- What it is for: a cross bar on a rover wheel that bites into sand and carries the wheel over stones. Each must be replaceable alone.
- Datum: wheel axis and the wheel's middle plane.
- Rims: two rings with inner faces at ±56.5 mm, 2.5 mm thick, 140 mm outer radius.
- Each rim has a notch open to the outside, 4.06 mm wide down to radius 137.2, and a 3.4 mm hole at radius 131.5 below it.
- Below: a mesh and its edge strips reach radius 126.4.
- Rolling radius: 145 mm.
- Load: 370 N along the ground and 390 N towards the axle, all on one bar, normally spread over its length.
- Mass counts, because a rover carries 72.
- Abrasive dry sand.
- Yearly need: 72.

The bar is a 4 mm blade on edge, 18.5 mm high, spanning 113 mm between the rims. Its ends run out as tenons into the rim notches, so the notches take the push along the ground, not the screws. A small boss at each end, 7 × 10 mm, holds one M3 thread, and the bar comes off with two screws.

The push along the ground bends the blade its weak way. Spread out, 370 N gives 370 × 0.113 / 8 = 5.2 N m. At the middle hole, 8.5 × 4 mm of metal is left, which sees about 230 MPa. A sharp stone at mid-length doubles that to about 460 MPa, and the 390 N there adds some 60 MPa: 6061 would bend badly, and even 7075-T6, which yields near 500 MPa, may take a slight set. That is the bar's weak spot.

I accept it for seven 10 mm holes, which save 6 g a bar, over 400 g a rover. The outer edge is straight for 80 mm and slopes down to the rims. Both sides are milled from plate.

The model, in CadQuery:

```python
"""Grouser. The blade stands along x from the axle. Each end takes a screw, and has a tenon that lies in a notch of the rim."""

import math
import cadquery as cq

WHEEL_R = 145
EDGE = 0.4
PITCH = {2: 0.4, 3: 0.5, 4: 0.7, 5: 0.8, 6: 1, 8: 1.25, 10: 1.5, 20: 1.5}
GROUSER_HOLES = 7
GROUSER_HOLE_D = 10
GROUSER_HOLE_R = 135.5
GROUSER_PITCH = 14
GROUSER_T = 4
RIM_R = 140
RIM_IN = 123
RIM_Z = 59
RIM_T = 2.5
RIM_HOLE_R = (RIM_R + RIM_IN) / 2
GROUSER_HALF, GROUSER_TIP, GROUSER_FOOT, GROUSER_BOSS, GROUSER_BOSS_L = RIM_Z - RIM_T, 40, 126.5, 7, 8.5
TENON_R = 137.6
TENON_RELIEF = 3.5


def tap(origin, size, depth):
    """A blind thread, with the tap drill's run-out below it."""
    core, floor = (size - PITCH[size]) / 2, -depth - 2 * PITCH[size]
    return (
        cq.Workplane("XZ", origin=origin)
        .polyline([(0, 0), (size / 2, 0), (size / 2, -depth), (core, -depth), (core, floor), (0, floor - core * math.tan(math.radians(20)))])
        .close()
        .revolve(360, (0, 0, 0), (0, 1, 0))
    )


half, t = GROUSER_HALF, GROUSER_T
end = [(GROUSER_FOOT, half), (TENON_R, half), (TENON_R, RIM_Z - EDGE), (RIM_R - EDGE, RIM_Z - EDGE), (WHEEL_R, GROUSER_TIP)]
grouser = cq.Workplane("XZ").polyline(end + [(r, -z) for r, z in end[::-1]]).close().extrude(t / 2, both=True)

bosses = (
    cq.Workplane("XZ")
    .pushPoints([(RIM_HOLE_R, side * (half - GROUSER_BOSS_L / 2)) for side in (-1, 1)])
    .rect(2 * (RIM_HOLE_R - GROUSER_FOOT), GROUSER_BOSS_L)
    .extrude(GROUSER_BOSS / 2, both=True)
)
reliefs = (
    cq.Workplane("XZ")
    .pushPoints([(TENON_R - TENON_RELIEF / 2, side * half) for side in (-1, 1)])
    .circle(TENON_RELIEF / 2)
    .extrude(GROUSER_BOSS / 2, both=True)
)
holes = (
    cq.Workplane("XZ", origin=(GROUSER_HOLE_R, 0, 0))
    .rarray(1, GROUSER_PITCH, 1, GROUSER_HOLES)
    .circle(GROUSER_HOLE_D / 2)
    .extrude(t / 2, both=True)
)
thread = tap((RIM_HOLE_R, 0, half), 3, 6.5)

result = grouser.union(bosses).cut(reliefs).cut(holes).cut(thread).cut(thread.mirror("XY"))
```
